A drone's camera module is shut into a two-part case. This is the rear half, which also keeps the module pressed forward. Datum: centre of the joint; distances run aft, z is up, x is to the aircraft's left.
- Module: rear face on the joint. Two foam pads, 9 × 2.8 mm, lie on it at z = ±2.1 and must be held at 1.4 mm thick.
- A flat ribbon leaves between the pads and passes a 9.4 mm wide opening in the airframe behind.
- Front half: rim 14 mm wide and 16.4 mm high, centred on the datum, with 2.6 mm corner radii and a 1.15 mm wall; 1.25 mm peg holes at (−2.4, 6) and (2.4, −6); screw holes 3.45 mm deep at (2.4, 6) and (−2.4, −6).
- Screws: 1.4 × 4 mm, heads 2.7 mm across, driven from behind.
- Airframe notch: 14.3 mm wide, back wall at 8.1 mm, side seats 1.96 mm high reaching 1.6 mm aft.
- Moulds have no side slides. Quantity: 50,000 a year.

The pads need something firm at exactly 1.4 mm, while the case's back wall lies well behind. Two ribs, 9 mm wide, reach forward from that wall and end at 1.4 mm. Between them the ribbon runs straight to a 9.4 × 1.6 mm slot.

The screws are 4 mm long and the front holes 3.45 mm deep, so the heads sit in wells only 1.1 mm from the joint. That puts 2.9 mm of each screw in the front half. Cups 4.9 mm across surround the wells and keep the heads away from the module.

Two pegs, 1.1 mm in diameter and 1.8 mm long, align the halves with 0.15 mm of play in their holes. The lugs are 2.0 mm high, so the airframe's seats pinch them.

ABS is injection moulded, parted at the joint. Pegs, ribs, wells and slot all draw fore and aft, without slides.

CAD program (build123d, mm):

```python
"""Camera back."""

import functools
import math
from build123d import *

DRAFT = 1.5
BOSS_D = 3
CLEAR_D = 1.6
WELL_D = 3.1
CAMERA_HALF, CAMERA_DEEP, CAMERA_HIGH, CAMERA_EDGE, CAMERA_WALL = 7, 7.8, 8.2, 2.6, 1.15
CAMERA_ROUND = {-1: 5.2, 1: 7.2}  # front and back
CROWN_HALF, CROWN_DEEP = 1.4, 0.45  # a shallow channel along the top
CAMERA_LUG = (1.1, 1.5, 2)
POST_X, POST_Z = 2.4, 6  # two screws on one diagonal shut the case, two pegs on the other locate its halves
CASE_SCREWS, CASE_PEGS = [(s * POST_X, s * POST_Z) for s in (1, -1)], [(-s * POST_X, s * POST_Z) for s in (1, -1)]
CASE_SEAT, CASE_CUP_D = 1.1, 4.9
PEG_D = 1.1
PEG_L = 1.8
CAMERA_PAD, CAMERA_PAD_Z, CAMERA_PAD_FITTED = (9, 2.8), 2.1, 1.4  # two foam pads, squeezed by 30 %, hold the module on its seat
RIBBON_SLOT = (9.4, 1.6)


def drafted(outline, z0, z1, draft=DRAFT, edge=0):
    """A solid that stands on an outline at z0 and narrows toward z1, where its edge may be rounded."""
    face = outline.faces()[0].moved(Location((0, 0, z0)))
    with BuildPart() as solid:
        extrude(face if face.normal_at().Z * (z1 - z0) > 0 else -face, abs(z1 - z0), taper=draft)
        if edge:
            fillet(solid.faces().sort_by(Axis.Z)[-1 if z1 > z0 else 0].edges(), edge)
    return solid.part


def block(x0, x1, y0, y1, z0, z1, draft=DRAFT, corner=0):
    """A box that stands on z0 and narrows toward z1."""
    with BuildSketch() as base:
        with Locations(((x0 + x1) / 2, (y0 + y1) / 2)):
            RectangleRounded(abs(x1 - x0), abs(y1 - y0), corner) if corner else Rectangle(abs(x1 - x0), abs(y1 - y0))
    return drafted(base.sketch, z0, z1, draft)


def turned(*points):
    """A solid of revolution about z from (radius, height) corners."""
    with BuildPart() as solid:
        with BuildSketch(Plane.XZ):
            with BuildLine():
                Polyline(*points, close=True)
            make_face()
        revolve(axis=Axis.Z)
    return solid.part


def post(d, z0, z1, draft=DRAFT):
    """A round post of diameter d at z1 that widens toward its root at z0."""
    return turned((0, z0), (d / 2 + abs(z1 - z0) * math.tan(math.radians(draft)), z0), (d / 2, z1), (0, z1))


def camera_cup(wall, way):
    """Half of the camera's rounded case, from its parting toward -y (way = -1) or +y."""
    with BuildPart() as cup:
        with BuildSketch(Plane.XZ if way < 0 else Plane.XZ.reverse()):
            Rectangle(2 * (CAMERA_HALF - wall), 2 * (CAMERA_HIGH - wall))
        extrude(amount=CAMERA_DEEP - wall, taper=1)
        fillet(cup.edges().filter_by(Axis.X).group_by(Axis.Y)[0 if way < 0 else -1], CAMERA_ROUND[way] - wall)
        fillet([e for e in cup.edges() if abs(e.center().Y) > 0.1 and abs(e.center().X) > CAMERA_HALF / 2], CAMERA_EDGE - wall)
    return cup.part


def camera_shell(way):
    """A half case with its share of the two lugs and four posts."""
    along = Rot(-90 * way, 0, 0)
    with BuildPart() as posts:
        with Locations(*[(x, 0, z) for x, z in CASE_SCREWS + CASE_PEGS]):
            add(along * post(BOSS_D, CAMERA_DEEP, 0, 1))
        if way > 0:  # cups round the screws' heads
            with Locations(*[(x, 0, z) for x, z in CASE_SCREWS]):
                add(along * post(CASE_CUP_D, CAMERA_DEEP, 0.25, 0.6))
        add(camera_cup(CAMERA_WALL / 2, way), mode=Mode.INTERSECT)
    with BuildPart() as shell:
        add(camera_cup(0, way))
        add(along * block(-CAMERA_HALF - CAMERA_LUG[0], CAMERA_HALF + CAMERA_LUG[0], -CAMERA_LUG[2] / 2, CAMERA_LUG[2] / 2, 0, CAMERA_LUG[1], 1))
        add(along * block(-CROWN_HALF, CROWN_HALF, -way * (CAMERA_HIGH - CROWN_DEEP), -way * (CAMERA_HIGH + 1), CAMERA_DEEP, 0), mode=Mode.SUBTRACT)
        add(camera_cup(CAMERA_WALL, way), mode=Mode.SUBTRACT)
        add(posts.part)
    return shell.part


FORWARD, AFT = Rot(90, 0, 0), Rot(-90, 0, 0)  # turn a shape on z to point to the nose or the tail


def case_wells():
    """In the back half: the way of each screw, and the well for its head."""
    r, end = (WELL_D - 0.2) / 2, CAMERA_DEEP
    return [Pos(x, 0, z) * AFT * turned((0, 0), (CLEAR_D / 2, 0), (CLEAR_D / 2, CASE_SEAT), (r, CASE_SEAT), (r + 0.08, end), (0, end)) for x, z in CASE_SCREWS]


def ribbon_slot():
    wide, high = RIBBON_SLOT
    return AFT * block(-wide / 2, wide / 2, -high / 2, high / 2, CAMERA_DEEP - 2, CAMERA_DEEP + 0.1)


@functools.cache
def make_camera_back():
    with BuildPart() as back:
        add(camera_shell(1))
        with Locations((0, 0, CAMERA_PAD_Z), (0, 0, -CAMERA_PAD_Z)):  # ribs that carry the foam pads
            add(AFT * block(-CAMERA_PAD[0] / 2, CAMERA_PAD[0] / 2, -0.65, 0.65, CAMERA_DEEP - CAMERA_WALL + 0.2, CAMERA_PAD_FITTED, 0.6))
        with Locations(*[(x, 0, z) for x, z in CASE_PEGS]):
            add(FORWARD * turned((0, 0), (PEG_D / 2, 0), (PEG_D / 2 - 0.02, PEG_L - 0.3), (PEG_D / 2 - 0.2, PEG_L), (0, PEG_L)))
        add([ribbon_slot(), *case_wells()], mode=Mode.SUBTRACT)
    return back.part


result = make_camera_back()
```
